The cover of our heavy-lift drone keeps knocks and grass off the boards and swings up at least 90° for set-up. x runs forward from the motors' midpoint, z up from the ground.

It hinges on 4 mm pins at x -64, z 29.8, outside two ears that end at y ±12. Shut, 4 mm pins hold it at x 96.4, z 27; they run from y ±13.5 to ±24.5. Two metal frames lie under the roof at y ±11.5 to ±13.5. Their top edge peaks at (107, 58.4) and falls 6° rearward. Screw heads on their outer faces reach y ±14.5.

Boards, leads and screws reach y ±22.9 up to z 22, y ±19.8 up to z 25.3 and y ±18.5 up to z 34.5. The camera cage, y ±16.5, passes out at the front. The video antenna's 8 mm hexagon nut starts at (85, 52.1) and rises rearward at 30°; it must draw out. A satellite receiver looks up at x 22. Propeller tips pass at y ±35. Loads are air flow and handling, in dry weather from -10 to 40 °C. Volume: 300 a year.

The satellite signal has to pass the roof, so the cover is plastic. Bosses and ducts inside make undercuts, and at 300 a year a mould with slides is hard to justify. I print it in PA12 powder with 1.5 mm walls, 1.1 mm round the two ducts on the tail.

The body stays narrow and swells at the sides where boards and leads need it, to y ±24.5. That leaves 10.5 mm to the propeller tips. The nose is open for the camera cage.

Over 160 mm between hinge and latch a print varies in length. The hinge holes are therefore round, 4.3 mm, and the latch holes are slots of 5.2 × 4.4 mm. Ramps of 30° under the latch bosses centre the cover as it closes. Two rests then stop it on the metal frames, with slots and pins in line.

The roof has a lattice of vents over the satellite receiver, two rectangular openings, and a round 9.8 mm passage along the antenna's axis for its nut.

The part in build123d (millimetres):

```python
"""Canopy."""

import math
from functools import cache
from build123d import *

FRONT_POST_X = 96.4
LATCH_Z = 27
SPINE_IN, SPINE_T = 11.5, 2
SPINE_OUT = SPINE_IN + SPINE_T
CROWN, BACK_SLOPE, NOSE_SLOPE = (107, 58.4), 6, 9.7
HINGE_AT = (-64, 29.8)
EAR_R = 5
EAR_OUT = 12
WALL = 1.5
ROOF_Z, SIDE_Y, SIDE_TAPER = 51.3, 16.9, 0.02  # roof and side wall at x = 0
BEVEL_W, BEVEL_H, SKIRT_Z = 4.6, 3.8, 16.3
CANOPY_TAIL, HOOD_X, BROW_X, CANOPY_NOSE, NOSE_Z, BROW_Z = -79.7, -36, 120.7, 155, 27.3, 57.6
ROOM_HALF, BLISTER_X, BLISTER_Y, SCOOP_Y, RIB_Y, NOSE_RIB_Y = 17, 29.3, 22.2, 24.5, 17.8, 20.3
SCOOP_LIP = ((124.5, -SCOOP_Y), (128.5, -18))  # closes the scoop's mouth below
HATCH_XS, HATCH_L, HATCH_W = (74.4, -15.3), 14.5, 11
VENT_X, VENT_SIZE, VENT_PITCH, VENT_WEB = 22.8, 17.4, 7.5, 1.2
HINGE_HOLE = 4.3
LATCH_HOLE = 4.4
LATCH_SLOT = 5.2
BOSS_R, BOSS_Y, RAMP_H, RAMP_ANGLE = 4, SPINE_OUT + 1.4, 5, 30  # ramps under the latch bosses centre the canopy on the spine
REST_L = 6  # rests under the roof
ANTENNA_AT = (85, 52.1)
ANTENNA_RISE = 30
HEAD_D = 6
UP = (Align.CENTER, Align.CENTER, Align.MIN)


def tan(degrees):
    return math.tan(math.radians(degrees))


def polar(r, degrees):
    return r * math.cos(math.radians(degrees)), r * math.sin(math.radians(degrees))


def outline(corners):
    """A flat face through corners (x, y) or (x, y, radius)."""
    points, edges, ends = [Vector(c[0], c[1]) for c in corners], [], []
    for k, (p, c) in enumerate(zip(points, corners)):
        a, b = (points[k - 1] - p).normalized(), (points[(k + 1) % len(points)] - p).normalized()
        r, half = c[2] if len(c) > 2 else 0, math.radians(a.get_angle(b)) / 2
        ends.append((p + a * r / math.tan(half), p + (a + b).normalized() * r * (1 / math.sin(half) - 1), p + b * r / math.tan(half)) if r else (p,))
    for last, this in zip(ends[-1:] + ends, ends):
        if (this[0] - last[-1]).length > 1e-6:
            edges.append(Edge.make_line(last[-1], this[0]))
        if len(this) > 1:
            edges.append(Edge.make_three_point_arc(*this))
    face = Face(Wire(edges))
    return face if face.normal_at().Z > 0 else -face


def flank(y):
    """The upright plane y to the right of the middle, facing outward; its sketches are in x and z."""
    return Plane.XZ.offset(y)


def spine_top(x):
    return CROWN[1] - abs(x - CROWN[0]) * tan(BACK_SLOPE if x < CROWN[0] else NOSE_SLOPE)


def antenna_plane(x):
    """z runs up the antenna's axis, x across the aircraft."""
    return Plane((x, 0, ANTENNA_AT[1] + spine_top(x) - spine_top(ANTENNA_AT[0])), (0, 1, 0), (polar(-1, ANTENNA_RISE)[0], 0, polar(1, ANTENNA_RISE)[1]))


def roof(x):
    return ROOF_Z + x * tan(BACK_SLOPE)


def wall_y(x):
    return SIDE_Y + x * SIDE_TAPER


def canopy_section(x, inset=0):
    """Right half of the roof, its bevel and the side wall at x, for the outside or the room within."""
    y, z = wall_y(x) - inset, roof(x) - inset
    return [(x, 0, 0), (x, -y, 0), (x, -y, z - BEVEL_H + inset / 2), (x, -y + BEVEL_W - inset * 0.6, z), (x, 0, z)]


def roof_scoop(inset=0):
    """The facet that runs down to a hood's intake."""
    start, x = 20, HOOD_X - 3
    low = [(start, BEVEL_W - wall_y(start), roof(start)), (x, -7.3, roof(x)), (x, 1.6 - wall_y(x), roof(x) - 2.4)]
    plane = Plane(Face(Wire.make_polygon(low)))
    plane = plane if plane.z_dir.Z > 0 else plane.reverse()
    return plane.offset(-inset)


def hood_points(inset=0):
    """One of the two raised ducts on the tail."""
    points = []
    for x in (HOOD_X + inset, CANOPY_TAIL - inset):
        z, rise = roof(x) - inset, 0.4 + 2.2 * (x - CANOPY_TAIL) / (HOOD_X - CANOPY_TAIL)
        inner, outer = -5.5 - inset / 3, inset * 1.2 - wall_y(x)
        points += [(x, inner, z - 2), (x, inner, z), (x, inner - 1.35 * rise, z + rise), (x, outer + (rise + BEVEL_H - inset) / 2, z + rise), (x, outer, z - BEVEL_H + inset)]
    return points


def blisters():
    """Corners of the two tiers of the side blister, which gives the stack and the motor leads their room."""
    x, low, y1, y2 = BLISTER_X, SKIRT_Z, -BLISTER_Y, -SCOOP_Y
    upper = [(-16.5, -16, low), (x - 0.3, -16, 42.2), (102, -16, 42.2), (130, -16, low), (x, y1, low), (x, y1, 38.5), (100, y1, 38.5), (124, y1, low)]
    taper = lambda at: (at, -17 + (y2 + 17) * (at + 14) / (x + 14))
    lower = [(*taper(-14), low), (*taper(11), 28.1), (11, -19.5, 29.1), (x, -21, 31.4), (114, -21, 31.4), (120.5, -18, 29.8),
             (x, y2, low), (x, y2, 28.1), (117, y2, 28.1), *((*corner, low) for corner in SCOOP_LIP)]
    return upper, lower


def vent_holes():
    """Rhombs on the sides of a triangular lattice, cut to a square."""
    length = VENT_PITCH - 2 * VENT_WEB
    with BuildSketch() as vents:
        nodes = [Vector(polar(VENT_PITCH, 30)) * i + Vector(0, VENT_PITCH) * j for i in range(-2, 3) for j in range(-3, 3)]
        with Locations([Location(n + Vector(polar(VENT_PITCH / 2, a)), a) for n in nodes for a in (30, 90, 150)]):
            Polygon((length / 2, 0), (0, length / 2 * tan(30)), (-length / 2, 0), (0, -length / 2 * tan(30)))
        RectangleRounded(VENT_SIZE, VENT_SIZE, 1.5, mode=Mode.INTERSECT)
    return [f for f in vents.faces() if f.area > 1]


@cache
def make_canopy():
    nose = lambda z, inset=0: (BROW_X + (roof(BROW_X) - z) * (CANOPY_NOSE - BROW_X) / (roof(BROW_X) - NOSE_Z) - inset, z)
    latch = (FRONT_POST_X, LATCH_Z)

    def hull(inset):
        with BuildPart() as ahead:
            ConvexPolyhedron(canopy_section(HOOD_X, inset) + canopy_section(160, inset))
            split(bisect_by=roof_scoop(inset), keep=Keep.BOTTOM)
            ConvexPolyhedron(canopy_section(CANOPY_TAIL - inset, inset) + canopy_section(HOOD_X, inset))
        return ahead.part

    with BuildPart() as room:
        add(hull(WALL))
        split(bisect_by=flank(ROOM_HALF), keep=Keep.BOTTOM)
        with BuildSketch(Plane.XZ):
            add(outline([nose(70, 2), nose(BROW_Z, 2), (170, BROW_Z), (170, 70)]))
        extrude(amount=30, mode=Mode.SUBTRACT)
        ConvexPolyhedron(hood_points(1.1))
        for tier in blisters():
            ConvexPolyhedron([(x, y + WALL, z - 1.2) for x, y, z in tier])
        ConvexPolyhedron([(x + dx, y, z) for dx in (-6, 6) for x, y, z in ((118.5, -19.5, 27.5), (117.5, -23.2, 26.8), (124, -23.2, 14.8), (126, -19.5, 14.8))])  # the scoop's mouth
    with BuildPart() as half:
        add(hull(0))
        with BuildSketch(Plane.XZ):
            add(outline([(CANOPY_TAIL, 70), (CANOPY_TAIL, roof(CANOPY_TAIL) - BEVEL_H), (-66, 23.3), (-48, SKIRT_Z), (CANOPY_NOSE, SKIRT_Z), nose(NOSE_Z), nose(70)]))
        extrude(amount=30, mode=Mode.INTERSECT)
        with BuildSketch():  # the nose draws in toward the camera cage
            add(outline([(BROW_X, -wall_y(BROW_X)), (160, -18.5), (160, -30), (BROW_X, -30)]))
        extrude(amount=70, mode=Mode.SUBTRACT)
        with BuildSketch(flank(NOSE_RIB_Y)):  # the raised rib on the nose
            add(outline([(91, 49.8), (92.7, 51.5), (120.7, 54), (147.2, 27), (147.2, 22.5), (144.7, 21), (131.2, 21), (131.2, 23), (132.7, 24.8), (143.7, 24.8),
                         (135.7, 33), (118.2, 34.2), (118.2, 36), (119.7, 37.8), (131.7, 37.8), (122.2, 47.5), (92.2, 48.1)]))
        extrude(amount=ROOM_HALF - NOSE_RIB_Y)
        ConvexPolyhedron(hood_points())
        for tier in blisters():
            ConvexPolyhedron(tier)
        with BuildSketch(flank(15)):  # the rib that runs forward from the hinge
            add(outline([(-62, 33.8), (-33.3, 35.5), (-6.8, 25.5), (-14.3, 20.8), (-27.8, 25.5), (-62, 25.8)]))
            with Locations(HINGE_AT):
                Circle(EAR_R)
        extrude(amount=RIB_Y - 15)
        with BuildSketch(flank(wall_y(-20))):
            add(outline([(-58.5, 31.3), (-33.3, 33), (-11.3, 25), (-13.8, 23.4), (-26.8, 28), (-58.5, 28.3)]))
        extrude(amount=1.6, taper=-20, mode=Mode.SUBTRACT)
        add(room.part, mode=Mode.SUBTRACT)
        ConvexPolyhedron([(x - back - rise * 0.6, y, SKIRT_Z + rise) for x, y in SCOOP_LIP for back in (0, WALL) for rise in (0, WALL)])
        with BuildSketch(flank(EAR_OUT + 0.2)):
            with Locations(HINGE_AT):
                Circle(EAR_R)
        extrude(amount=3)
        with BuildSketch(flank(BOSS_Y)):
            with Locations(latch):
                Circle(BOSS_R)
        extrude(amount=SCOOP_Y - 0.2 - BOSS_Y)
        with BuildSketch(Plane.YZ.offset(FRONT_POST_X)):
            knee, wall = LATCH_Z - BOSS_R, WALL / 2 - SCOOP_Y
            add(outline([(-BOSS_Y, LATCH_Z), (-BOSS_Y, knee), (-BOSS_Y - RAMP_H * tan(RAMP_ANGLE), knee - RAMP_H), (wall, knee - RAMP_H), (wall, LATCH_Z)]))
        extrude(amount=BOSS_R - 0.5, both=True)
        with BuildSketch(Plane.YZ.offset(130)):  # the skirts' lead-in over the camera cage
            add(outline([(-ROOM_HALF, SKIRT_Z), (-ROOM_HALF - 0.7, SKIRT_Z), (-ROOM_HALF, SKIRT_Z + 1.5)]))
        extrude(amount=CANOPY_NOSE - 130, mode=Mode.SUBTRACT)
        with BuildSketch(flank(SPINE_IN)):  # shut, it rests on the spine frames, with its slots on the latch screws' holes
            ends = (FRONT_POST_X - REST_L / 2, FRONT_POST_X + REST_L / 2)
            add(outline([*((x, spine_top(x)) for x in ends), *((x, roof(x) - WALL / 2) for x in ends[::-1])]))
        extrude(amount=SPINE_T)
        with BuildSketch(flank(SCOOP_Y - 0.2)):
            with Locations(latch):
                SlotOverall(HEAD_D + 0.6 + LATCH_SLOT - LATCH_HOLE, HEAD_D + 0.6)
        extrude(amount=1, mode=Mode.SUBTRACT)
        with BuildSketch(Plane.XZ):
            with Locations(HINGE_AT):
                Circle(HINGE_HOLE / 2)
            with Locations(latch):
                SlotOverall(LATCH_SLOT, LATCH_HOLE)  # takes up the print's error in length
        extrude(amount=30, mode=Mode.SUBTRACT)
    with BuildPart() as canopy:
        add(half.part)
        mirror(about=Plane.XZ)
        with BuildSketch(Plane.XY.offset(40)):
            with Locations([(x, 0) for x in HATCH_XS]):
                RectangleRounded(HATCH_L, HATCH_W, 1)
            with Locations((VENT_X, 0)):
                add(vent_holes())
        extrude(amount=30, mode=Mode.SUBTRACT)
        with Locations(antenna_plane(ANTENNA_AT[0])):
            Cylinder(4.9, 30, align=UP, mode=Mode.SUBTRACT)  # lets the antenna's nut draw out
    return canopy.part


result = make_canopy()
```
